- Inner half of a cover over an exoskeleton's left thigh and hip drive. Keeps clothes and fingers off cables. 1 a year.
- Datum: x from the body's middle; (y back, z up) from the hip axis.
- Thigh frame: face x 201.5, M3 threads at (±21, −226/−288); cable clip screw, M4, at (−21, −262).
- Outer half: seam at x 292 by the hip, 256 below z −240; M3 inserts at (−46, −84), (45, −84), (−48, −304), (34.5, −238).
- Passing through: hip yoke, ring Ø117 and neck 56 wide to z −130; controller 40 × 72 at (0, −174).
- The hip arm's ring, radius 61.5, turns up to x 236.5.
- The shank's cover, radius 62.5 about (0, −385), bends back 120°.
- A 7 mm cable with plugs fitted enters behind the hip through a grommet for a 12 mm hole, and slides out at the bottom, at x 256, y −38.
- Knocks, sweat.

One curved shell a year doesn't pay for a mould, so it is printed in PA12 powder and painted. The wall is 2.2 mm.

The shell is round over the drive, radius 62.5, and runs down to z −317. It starts at x 237.2, which leaves 0.7 mm to the turning arm ring. Below the drive it steps inward and lies on the thigh frame. Openings let the yoke through, and the controller with 1 mm all round, so the controller stays screwed to metal that cools it.

Both cable eyes lie in the seam, half in each cover. The cable is laid in with its plugs on. The lower eye is Ø9 with flared mouths, so the 7 mm cable can slide.

The lower end is cut away toward the back, where the bent shank comes up. That cut alone would leave no floor behind y −12: fingers and clothes could reach the cable through a hole of about 49 × 52 mm. So a 2.2 mm floor runs along the upper side of the slanting cut, with an equally thick step at y −12 down to the floor in front, as a 2.8 mm slit would stay open there otherwise. The outer half is cut alike, and its hole is up to about 20 mm wide. Its designer is asked for the same floor and step, 2.2 mm thick and in line with these at the seam; until it has them, fingers can still reach the cable on that side. The gap to the shank's cover still closes there from 39 mm with the leg straight to about 4 mm at full bend, so a pinch warning is painted on the cover's back. It stands just above the lower thigh strap, which hides the 50 mm next to the edge. The holes for M3 screws are 3.6 mm, because a long print shrinks unevenly, the one for the clip's M4 screw is 4.5 mm, and the seam has a 0.4 mm gap.

The model, in FreeCAD:

```python
"""Left thigh inner cover."""

import math
import FreeCAD as App
import Part
from FreeCAD import Vector

HIP_X = 215  # inner face of the hip drive
KNEE_X = 180  # inner face of the knee drive
CLEAR = {2: 2.4, 2.5: 2.9, 3: 3.4, 4: 4.5, 5: 5.5, 6: 6.6, 8: 9}
RING_R = 61.5
RING_Z = (3, 21.5)
MOUNT_R = 58.5
SERVO = (40, 72, 18)
THIGH_CLIP = (-21, -262)
BONE_HALF = 28
BONE_X = tuple(KNEE_X + z for z in RING_Z)
YOKE_Z = (-130, -66)
YOKE_BLEND = 25  # from its ring into its neck
THIGH_SERVO_Z = -174
THIGH_COVER_SCREWS = [(y, z) for y in (-21, 21) for z in (-226, -288)]
COVER_R = 62.5
COVER_WALL = 2.2
COVER_GAP = 0.4
COVER_EDGE = 22.2  # where a cover starts on its drive
THIGH_ROWS = [(0, -62.5, 62.5, 292, 314), (-55, -62, 60.5, 291, 314), (-120, -60, 55, 277, 308), (-180, -58, 49, 260, 296), (-240, -56.5, 43, 256, 284), (-317, -55, 37, 256, 277)]
SHANK_ROWS = [(0, -62.5, 62.5, 256, 279), (-50, -63.5, 60, 256, 279), (-110, -65, 55.5, 252, 278), (-175, -66.5, 51, 246, 274), (-240, -68, 47.5, 242.5, 267), (-300, -68.5, 44.5, 240, 260), (-357, -68.5, 42, 238, 253)]
THIGH_STEP = [(HIP_X + COVER_EDGE, -52), (BONE_X[1], -72)]  # the inner face steps in under the drive
KNEE_RELIEF = [(-12, -320), (-12, -312), (60, -283), (60, -320)]  # room for the bent knee; it cuts the floor square
KNEE_FLOOR = [(-14.2, -320), (-14.2, -310.5), (60, -280.6), (60, -320)]  # the same, a wall's thickness larger: what lies between them is floor and step
THIGH_POSTS = [(-46, -84), (45, -84), (-48, -304), (34.5, -238)]
COVER_HOLE = 3.6  # ISO 273 coarse for M3, as long prints shrink unevenly
GROMMET, GROMMET_ANGLE = (8, 12, 16, 2), 45  # at the back of the hip: bore, hole, flange, wall
KNEE_EYE_Y, KNEE_EYE_D = -38, 9  # the harness slides through the floor of the thigh cover
X_AXIS, Y_AXIS, Z_AXIS = Vector(1, 0, 0), Vector(0, 1, 0), Vector(0, 0, 1)


def line(a, b):
    return Part.LineSegment(a, b).toShape()


def arc(a, b, c):
    return Part.Arc(a, b, c).toShape()


def spline(points):
    curve = Part.BSplineCurve()
    curve.interpolate(points)
    return curve.toShape()


def outline(points):
    """A face through corners (y, z)."""
    corners = [Vector(0, y, z) for y, z in points]
    return Part.Face(Part.makePolygon(corners + corners[:1]))


def blended(radius, ring, half, bottom):
    """A disc and the neck below it joined into one, with the given radius in both inside corners."""
    y = half + radius
    centre = Vector(0, y, -math.sqrt((ring + radius) ** 2 - y ** 2))
    inward = centre * (-1 / (ring + radius))
    low = Vector(0, half, centre.z)
    middle = centre + (inward - Y_AXIS).normalize() * radius
    high = centre + inward * radius
    corner = Vector(0, half, bottom)
    low2, middle2, high2, corner2 = [Vector(0, -p.y, p.z) for p in (low, middle, high, corner)]
    return Part.Face(Part.Wire([
        line(corner, low),
        arc(low, middle, high),
        arc(high, Vector(0, 0, ring), high2),
        arc(high2, middle2, low2),
        line(low2, corner2),
        line(corner2, corner),
    ]))


def slab(face, axis, span):
    """Extrudes a face between two values along an axis."""
    return face.translated(axis * span[0]).extrude(axis * (span[1] - span[0]))


def disc_slab(radius, span):
    return Part.makeCylinder(radius, span[1] - span[0], Vector(span[0], 0, 0), X_AXIS)


def between(rows, at):
    """A row between the given ones, on smooth curves that never overshoot them."""
    rows = sorted(rows)
    at = min(max(at, rows[0][0]), rows[-1][0])
    rates = [[(v - u) / (b[0] - a[0]) for u, v in zip(a, b)] for a, b in zip(rows, rows[1:])]
    slopes = [rates[0], *([2 * p * q / (p + q) if p * q > 0 else 0 for p, q in zip(a, b)] for a, b in zip(rates, rates[1:])), rates[-1]]
    k = max(i for i in range(len(rates)) if rows[i][0] <= at)
    h = rows[k + 1][0] - rows[k][0]
    t = (at - rows[k][0]) / h
    return [(1 + 2 * t) * (1 - t) ** 2 * a + t * (1 - t) ** 2 * h * p + t * t * (3 - 2 * t) * b + t * t * (t - 1) * h * q for a, b, p, q in zip(rows[k], rows[k + 1], slopes[k], slopes[k + 1])][1:]


def cover_stations(rows, last):
    count = round(-last / 14)
    return [(last * k / count, *between(rows, last * k / count)) for k in range(count + 1)]


def cover_side(rows, inset, last):
    """A cover seen from the side: round over the drive, then down the link."""
    stations, radius = cover_stations(rows, last), COVER_R - inset
    front = [Vector(0, f + inset, z) for z, f, _, _, _ in stations]
    back = [Vector(0, b - inset, z) for z, _, b, _, _ in stations]
    return Part.Face(Part.Wire([arc(front[0], Vector(0, 0, radius), back[0]), spline(back), line(back[-1], front[-1]), spline(front[::-1])]))


def cover_front(rows, step, inset, past):
    """The inner half seen from the front: from its stepped inner face to the seam, or past it."""
    top, last = COVER_R + 1, rows[-1][0] - 1
    seam = [Vector(rows[0][3] + past, 0, top), Vector(rows[0][3] + past, 0, top / 2)] + [Vector(x + past, 0, z) for z, _, _, x, _ in cover_stations(rows, last)]
    (x0, z0), (x1, z1) = step
    corners = [seam[-1], Vector(x1 + inset, 0, last), Vector(x1 + inset, 0, z1 - inset / 2), Vector(x0 + inset, 0, z0 - inset / 2), Vector(x0 + inset, 0, top), seam[0]]
    return Part.Face(Part.Wire([spline(seam)] + [line(a, b) for a, b in zip(corners, corners[1:])]))


def inner_half(rows, step):
    last, wide = rows[-1][0], (step[1][0] - 1, rows[0][3] + 2)
    room = slab(cover_side(rows, COVER_WALL, last + COVER_WALL), X_AXIS, wide)
    room = room.common(slab(cover_front(rows, step, COVER_WALL, 1), Y_AXIS, (-80, 80)))
    # stock for the floor over the knee relief, which is cut later
    room = room.cut(slab(outline(KNEE_FLOOR), X_AXIS, wide))

    half = slab(cover_side(rows, 0, last), X_AXIS, wide)
    half = half.common(slab(cover_front(rows, step, 0, -COVER_GAP), Y_AXIS, (-80, 80)))
    half = half.cut(room)
    half = half.cut(disc_slab(COVER_R - COVER_WALL - 0.2, (step[0][0] - 1, step[0][0] + COVER_WALL + 1)))
    half = half.cut(disc_slab(RING_R + 2.5, (wide[0], step[0][0] - 0.1)))
    return half.removeSplitter()


HIP_SEAM, KNEE_SEAM = THIGH_ROWS[0][3], SHANK_ROWS[0][3]
HIP_INWARD = Vector(0, -math.cos(math.radians(GROMMET_ANGLE)), -math.sin(math.radians(GROMMET_ANGLE)))
HIP_EYE = Vector(HIP_SEAM, 0, 0) - HIP_INWARD * (COVER_R - 0.3)
KNEE_EYE = Vector(KNEE_SEAM, KNEE_EYE_Y, THIGH_ROWS[-1][0])


def harness_eyes(cover):
    """Both lie in the seam of the thigh cover, so that the harness is laid in with its plugs on."""
    _, hole, flange, wall = GROMMET
    for place, inward, radius in ((HIP_EYE, HIP_INWARD, flange / 2 + 2.5), (KNEE_EYE, Z_AXIS, KNEE_EYE_D / 2 + 2.5)):
        boss = Part.makeCylinder(radius, 7, place, inward)
        inner_side = Part.makeBox(40, 200, 500, Vector(place.x - COVER_GAP - 40, -100, -400))
        cover = cover.fuse(boss.common(inner_side)).removeSplitter()
    radius = KNEE_EYE_D / 2
    for tool in (
        Part.makeCylinder(hole / 2, wall, HIP_EYE, HIP_INWARD),
        Part.makeCylinder((flange + 1) / 2, 2, HIP_EYE - HIP_INWARD * 2, HIP_INWARD),
        Part.makeCylinder((flange + 1) / 2, 7, HIP_EYE + HIP_INWARD * wall, HIP_INWARD),
        Part.makeCylinder(radius, 7, KNEE_EYE, Z_AXIS),
        Part.makeCone(radius + 1, radius, 1, KNEE_EYE, Z_AXIS),
        Part.makeCone(radius + 1, radius, 1, KNEE_EYE + Z_AXIS * 7, Vector(0, 0, -1)),
    ):
        cover = cover.cut(tool)
    return cover.removeSplitter()


def make_left_thigh_inner_cover():
    wall = (BONE_X[1] - 1, BONE_X[1] + COVER_WALL + 1)
    cover = harness_eyes(inner_half(THIGH_ROWS, THIGH_STEP))

    yoke = blended(YOKE_BLEND - 1, MOUNT_R + 1, BONE_HALF + 0.6, YOKE_Z[0] - 0.6)
    cover = cover.cut(slab(yoke, X_AXIS, (wall[0], HIP_X + COVER_EDGE + 3)))

    servo = Part.makeBox(wall[1] - wall[0], SERVO[0] + 2, SERVO[1] + 2, Vector(wall[0], -SERVO[0] / 2 - 1, THIGH_SERVO_Z - SERVO[1] / 2 - 1))
    servo = servo.makeFillet(3, [e for e in servo.Edges if e.BoundBox.XLength > 1])
    cover = cover.cut(servo)

    cover = cover.cut(slab(outline(KNEE_RELIEF), X_AXIS, (wall[0], 300)))

    holes = [(y, z, COVER_HOLE) for y, z in THIGH_COVER_SCREWS + THIGH_POSTS] + [(*THIGH_CLIP, CLEAR[4])]
    for y, z, diameter in holes:
        cover = cover.cut(Part.makeCylinder(diameter / 2, 5, Vector(wall[1], y, z), Vector(-1, 0, 0)))
    return cover.removeSplitter()


result = make_left_thigh_inner_cover()
Part.show(result)
```
